Each end of a gimbal's pitch axis is closed by one of these covers, 12,000 a year in all, and the same piece must fit both sides. From the pitch axis, with y rearward, its recess is 1 mm deep and has a 9.15 mm radius, blended by 4.65 mm radii into a tail that ends at y = 15.15, with half its height falling from 5.8 mm at the axis to 5.27 mm at the end. Behind it lies a room 1.15 mm deep, and 1.85 mm within 3.8 mm of the axis, in which two 1.05 mm leads and a 0.7 mm one have to cross as they twist; the cover may stand up to 1 mm proud, sees weather and fingers, and must come off for service.

A 1.05 mm lead that crosses the 0.7 mm one needs 1.75 mm, and the room behind the cover gives 1.15 mm. The cover supplies the other 0.6 mm: its middle rises 0.7 mm above the rim as a bevelled crown and is hollow from behind, with a roof of 1.1 mm. The two 1.05 mm leads need 2.1 mm where they cross each other, at the pivot's mouth. There the room's 1.85 mm and the hollow's 0.6 mm give 2.45 mm. Farther out they have only 1.75 mm, so their loops must be laid apart, one above the axis and one below.

The rim is 1 mm thick, so it lies flush in the recess with 0.1 mm of play round it. The outline is the same above and below the axis, so one piece fits left and right, and one mould makes both.

I mould it in PC-ABS, which is tough enough for fingers and for being prised off. There are no screws or clips. The rim is a flat face for a soft glue, which peels when the leads have to be reached.

The model, in build123d:

```python
"""Side cover. Lies on z = 0; x runs rearward from the pitch axis."""

from math import radians, tan
from build123d import *

DRAFT = 2  # degrees, the slope of the arms' edges, which the cover's tail follows
WALL = 1.1
ARM_H = 6.45  # half the arms' height, carried forward to the pitch axis
ARM_BLEND = 4
COVER_T = 1
COVER_R, COVER_REAR, COVER_RIM = 9.05, 15.05, 0.75
CROWN_H, CROWN_BEVEL = 0.7, 0.8
CROWN_REAR, CROWN_NECK, CROWN_TAIL = 13.05, 5.1, 3.1


def lean(height, angle=DRAFT):
    return height * tan(radians(angle))


def arm_half(y):
    """Half the height of the yoke's arms at y."""
    return ARM_H - lean(y)


def both_ways(points):
    """An outline from its upper half."""
    return [*points, *[(x, -y) for x, y in reversed(points)]]


def keyhole(radius, rim, rear, blend, corner=0.0):
    """A drum's circle with its arm, the arm's edges set in by rim."""
    with BuildSketch(mode=Mode.PRIVATE) as outline:
        Circle(radius)
        Polygon(*both_ways([(rear, arm_half(rear) - rim), (0, ARM_H - rim)]), align=None)
        fillet([v for v in outline.vertices() if 1 < v.X < radius and abs(v.Y) > 1], blend)
        if corner:
            fillet(outline.vertices().group_by(Axis.X)[-1], corner)
    return outline.sketch


def cover_outline(play=0.0):
    return keyhole(COVER_R + play, COVER_RIM - play, COVER_REAR + play, ARM_BLEND + COVER_RIM - play, 1 + play)


def crown_outline(inset):
    """The foot of a side cover's raised middle, or an outline inset from it."""
    with BuildSketch(mode=Mode.PRIVATE) as outline:
        Circle(COVER_R - 0.1 - inset)
        Polygon(*both_ways([(CROWN_REAR - inset, CROWN_TAIL - 0.75 * inset), (6, CROWN_NECK + 0.4 - 1.05 * inset)]), align=None)
        fillet([v for v in outline.vertices() if 1 < v.X < COVER_R and abs(v.Y) > 1], 1.5 + inset)
        fillet(outline.vertices().group_by(Axis.X)[-1], 2.4 - inset)
    return outline.sketch


with BuildPart() as cover:
    extrude(cover_outline(), COVER_T, dir=(0, 0, 1))
    loft([Pos(0, 0, COVER_T) * crown_outline(0), Pos(0, 0, COVER_T + CROWN_H) * crown_outline(CROWN_BEVEL)], ruled=True)
    loft([crown_outline(0.6), Pos(0, 0, COVER_T + CROWN_H - WALL) * crown_outline(0.6 + CROWN_BEVEL)], ruled=True, mode=Mode.SUBTRACT)

result = cover.part
```
